A service robot's battery slides in from the rear and must find its plug blind. Design the guide that leads it there and holds the plug.

Datum: top of the steel floor plate, on the centreline, at the wheel axle; y runs rearward.
- Pack: 116 wide, 50 high, 2.8 kg. It slides on runners 5 high, and its front face stops at y = −60.7.
- Plug: flange 60 × 20 × 6, between the pack and your part, centred 30 up. Two M3 threads 46 apart; a body 24 × 12 sticks out 12 forward. Its nose floats, enters the pack 12 deep and has a 2 mm chamfer to find the way in.
- The floor plate has M4 threads at x ±70, y ±45.
- Free room: x ±77, y −94 to 67, 85 high, less two pin heads, 24 across, that reach in to x ±74.9 at y −68, 30 up.

Cables will be tied down on top. The robot may be laid on any side for service, so the pack's 27 N can rest on any wall. Dry indoor air. 2,000 a year.

The floor and runners already carry the pack, so the guide needs only two sides, a roof and an end wall. One blank of 2 mm DC01, laser cut, folded and zinc plated, gives all of them without press tools.

The sides stand 119 mm apart inside and the roof clears the pack by 1.5, so it slides freely yet arrives within 1.5 mm of the plug's middle. The tunnel is about 127 mm long. It guides only the pack's front part, where alignment counts.

The end wall folds down from the roof. A window of 27 × 15 mm passes the plug's body, and two 3.4 mm holes take its screws. The wall is 105 wide and the sides stop 8 mm short of the plug's plane, so the corners stay open and every flange can be folded.

Feet turn outward to the floor threads, with 5 mm holes for adjustment. The flat roof takes the cable ties.

The model, in CadQuery:

```python
"""Battery box. A tunnel that guides the pack; its end wall carries the plug. z = 0 is the ground, 40 below the top of the floor plate."""

import cadquery as cq

CLEAR = {3: 3.4, 4: 4.5, 6: 6.6, 8: 9}  # ISO 273 medium clearance holes
FLOOR_Z = 34
FLOOR_T = 6
FLOOR_TOP = FLOOR_Z + FLOOR_T
BRIDGE_T = 4
BRIDGE_OUT = 205
BATTERY = (116, 284, 50)
BATTERY_PLAY = 1.5
RUNNER = (12, 280, 5)
HATCH_PILLAR = 20
PAD = (36, 44, 5)
PAD_SQUEEZE = 1.3
LEG_Y, BATTERY_Z = BRIDGE_OUT + BRIDGE_T / 2, FLOOR_TOP + RUNNER[2] + BATTERY[2] / 2
HATCH_Y = LEG_Y + HATCH_PILLAR
BATTERY_Y = HATCH_Y - PAD[2] + PAD_SQUEEZE - BATTERY[1] / 2
PLUG_FLANGE = (60, 20, 6)
PLUG_BACK = (24, 12, 12)
PLUG_PITCH = 46
BOX_T, BOX_FOOT, BOX_END, BOX_SCREWS = 2, 76, 60, [(x, y) for x in (-70, 70) for y in (-45, 45)]
BOX_FRONT, BOX_TOP = BATTERY_Y - BATTERY[1] / 2 - PLUG_FLANGE[2], BATTERY_Z + BATTERY[2] / 2 + BATTERY_PLAY + BOX_T


def mirrored(half):
    """The corners of a symmetric outline from those of its right half."""
    return half + [(-x, z) for x, z in half[::-1]]


def rounded(sheet, points, r):
    """Fillets the edges whose middles lie nearest to the points."""
    edges = [sheet.edges(cq.selectors.NearestToPointSelector(p)).val() for p in points]
    return sheet.newObject(edges).fillet(r)


inner = BATTERY[0] / 2 + BATTERY_PLAY
outer = inner + BOX_T
side = inner + BOX_T / 2
ceiling = BOX_TOP - BOX_T
front = BOX_FRONT - BOX_T

# Tunnel with its two feet
section = mirrored([
    (inner, ceiling),
    (inner, FLOOR_TOP),
    (BOX_FOOT, FLOOR_TOP),
    (BOX_FOOT, FLOOR_TOP + BOX_T),
    (outer, FLOOR_TOP + BOX_T),
    (outer, BOX_TOP),
])
tunnel = (
    cq.Workplane("XZ", origin=(0, BOX_END, 0))
    .polyline(section)
    .close()
    .extrude(BOX_END - BOX_FRONT - 8)
)
tunnel = rounded(
    tunnel,
    [(s * x, 0, z) for s in (-1, 1) for x, z in ((inner, ceiling), (outer, FLOOR_TOP + BOX_T))],
    BOX_T,
)
tunnel = rounded(
    tunnel,
    [(s * x, 0, z) for s in (-1, 1) for x, z in ((outer, BOX_TOP), (inner, FLOOR_TOP))],
    2 * BOX_T,
)

# Top sheet folded down into the end wall
wall = (
    cq.Workplane("YZ")
    .polyline([
        (BOX_END, BOX_TOP),
        (front, BOX_TOP),
        (front, BATTERY_Z - 16),
        (BOX_FRONT, BATTERY_Z - 16),
        (BOX_FRONT, ceiling),
        (BOX_END, ceiling),
    ])
    .close()
    .extrude(side - 8, both=True)
)
wall = rounded(wall, [(0, BOX_FRONT, ceiling)], BOX_T)
wall = rounded(wall, [(0, front, BOX_TOP)], 2 * BOX_T)

# Plug opening and screw holes
plug = cq.Workplane("XZ", origin=(0, BOX_FRONT, BATTERY_Z))
opening = plug.rect(PLUG_BACK[0] + 3, PLUG_BACK[1] + 3).extrude(BOX_T).edges("|Y").fillet(3)
plug_screws = (
    plug.pushPoints([(-PLUG_PITCH / 2, 0), (PLUG_PITCH / 2, 0)])
    .circle(CLEAR[3] / 2)
    .extrude(BOX_T)
)
floor_screws = (
    cq.Workplane("XY", origin=(0, 0, FLOOR_TOP))
    .pushPoints(BOX_SCREWS)
    .circle((CLEAR[4] + 0.5) / 2)
    .extrude(BOX_T)
)

result = tunnel.union(wall).cut(opening).cut(plug_screws).cut(floor_screws)
```
